A thin plastic sealing ring in a robot's wrist joint rubs on the turning link. Something behind it has to keep it pressed on as it wears, and stop water and dust from passing round its back.

- Space: a ring-shaped gap 1.0 mm high, between the plastic ring and a fixed steel plate
- Outside, the housing's mouth, Ø80; inside, a step of Ø74 on the plastic ring
- It must stay in the mouth by itself during assembly
- It stands still with the housing; the push should be light, so the seal adds little drag
- Indoors, 0 to 40 °C, occasional splashes
- Three joints per arm, 1,500 parts a year

A metal wave spring would press the ring but let water past. Closed-cell foam does both jobs, and a flat ring of it is cut from sheet on a steel-rule die.

The sheet is 1.5 mm thick. In the 1.0 mm gap it is squeezed by a third, enough to follow wear and still push lightly.

The outside is Ø80.4, 0.4 mm over the mouth, so the ring grips the wall, seals there and doesn't fall out while the joint is built. The inside is Ø74 and lies on the plastic ring's step. That makes the band 3.2 mm wide. It needs no adhesive.

CAD program (CadQuery, mm):

```python
"""Small slide foam."""

import cadquery as cq

GASKET_W = 3.2
SLIDE_FOAM_T, SLIDE_FOAM_GRIP = 1.5, 0.4  # squeezed by a third behind the slide ring, and tight in the housing's mouth
MOUTH = 80


def make_slide_foam(mouth):
    d = mouth + SLIDE_FOAM_GRIP
    bore = d - 2 * GASKET_W
    return cq.Workplane("XY").circle(d / 2).circle(bore / 2).extrude(SLIDE_FOAM_T)


result = make_slide_foam(MOUTH)
```
